Design the pinion for the motor that turns a robot's waist. All distances are from the motor's flange, along its shaft.

- Motor shaft: 22 mm diameter, 55 mm long, 6 mm key from 9 to 33 mm, M6 thread in its end. Peak torque 17 N m, reversing, at 3,000 rpm.
- Mating gear: 100 teeth, module 1.5, 20° pressure angle, 93.75 mm away, face from 90 to 106 mm. The drive must reduce 4 to 1.
- A lip seal for a 45 mm shaft sits from 39 to 47 mm.
- A needle bearing without an inner ring, for 45 mm, sits from 57 to 69 mm and supports the overhang.
- Motor and pinion go in together, pinion first, through seal and bearing.
- A fixed face lies at 112 mm. Grease beyond the seal.
- Yearly quantity: 500.

Four to one gives 25 teeth and a 40.5 mm tip diameter, so the teeth pass through the 45 mm bearing and seal on the way in.

Gear and shaft are one piece. A 45 mm sleeve fits over the motor shaft and serves as running surface for both lip and needles. The needles have no ring of their own, so that surface must be hard and true: 16MnCr5, case-hardened and ground. The teeth need it too, with about 650 MPa of contact pressure from 910 N on a 16 mm face.

The sleeve ends in a slim cone, 5 mm long, which opens the seal's lip without cutting it. Behind the teeth a 32 mm neck, below their root, lets the hob run out. The teeth span 89 to 108 mm and overlap the gear at both ends. The key slot stops at 34 mm, short of the seal. An M6 screw through the middle has its head sunk 7 mm: 6 mm for the head and 1 mm for a copper sealing ring under it, 6 x 10 mm. Without the ring, grease would pass along the screw and out by the key slot, behind the seal.

CAD program (CadQuery, mm):

```python
"""J1 pinion."""

import math
import cadquery as cq

CLEAR = 6.6  # M6
SINK = 11
LEAD_IN = 0.5
SEAL_LEAD = (1.75, 5)  # the 20 degree cone that opens a lip seal, DIN 3760
SHAFT, SHAFT_LONG, KEY = 22, 55, 6
MODULE = 1.5
PINION_TEETH = 25
BACKLASH = 0.06
BEARING_DROP = 69
INPUT_SEAL = (45, 62, 8)

PINION_START, PINION_SLEEVE, PINION_FACE, PINION_END = 7, BEARING_DROP + SEAL_LEAD[1], 89, 108  # from the motor's flange
PINION_NECK, PINION_SINK = 16, 7
SLEEVE_R, BORE_R, TIP_R = INPUT_SEAL[0] / 2, SHAFT / 2, MODULE * (PINION_TEETH + 2) / 2
PINION_PROFILE = [
    (SLEEVE_R - LEAD_IN, PINION_START),
    (SLEEVE_R, PINION_START + LEAD_IN),
    (SLEEVE_R, PINION_SLEEVE - SEAL_LEAD[1]),
    (SLEEVE_R - SEAL_LEAD[0], PINION_SLEEVE),
    (PINION_NECK, PINION_SLEEVE),
    (PINION_NECK, PINION_FACE),
    (TIP_R, PINION_FACE),
    (TIP_R, PINION_END - LEAD_IN),
    (TIP_R - LEAD_IN, PINION_END),
    (SINK / 2, PINION_END),
    (SINK / 2, PINION_END - PINION_SINK),
    (CLEAR / 2, PINION_END - PINION_SINK),
    (CLEAR / 2, SHAFT_LONG),
    (BORE_R, SHAFT_LONG),
    (BORE_R, PINION_START + LEAD_IN),
    (BORE_R + LEAD_IN, PINION_START),
]


def polar(radius, angle):
    return radius * math.cos(math.radians(angle)), radius * math.sin(math.radians(angle))


def involute(sketch, teeth, turn=0):
    """Draws a spur gear's outline: 20 degrees, with the middle of a tooth at the angle turn."""
    r, pressure = MODULE * teeth / 2, math.radians(20)
    base, root, tip = r * math.cos(pressure), r - 1.25 * MODULE, r + MODULE + 0.05

    def half(radius):
        slope = math.acos(min(base / radius, 1))
        return math.degrees((math.pi * MODULE / 2 - BACKLASH) / (2 * r) + math.tan(pressure) - pressure - math.tan(slope) + slope)

    for k in range(teeth):
        middle = turn + 360 * k / teeth
        rise, fall = ([polar(radius, middle + side * half(radius)) for radius in (root, r, tip)] for side in (-1, 1))
        sketch = sketch.lineTo(*rise[0]) if k else sketch.moveTo(*rise[0])
        sketch = sketch.threePointArc(rise[1], rise[2]).lineTo(*fall[2]).threePointArc(fall[1], fall[0])
    return sketch.close()


blank = cq.Workplane("XZ").polyline(PINION_PROFILE).close().revolve(360, (0, 0), (0, 1))

tooth_gaps = involute(
    cq.Workplane("XY", origin=(0, 0, PINION_FACE)).circle(SLEEVE_R), PINION_TEETH
).extrude(PINION_END - PINION_FACE)

key_slot = (
    cq.Workplane("XY")
    .box(KEY, 15, 34, centered=(True, False, True))
    .edges("|Y")
    .fillet(2.5)
    .translate((0, 8, 17))
)

result = blank.cut(tooth_gaps).cut(key_slot)
```
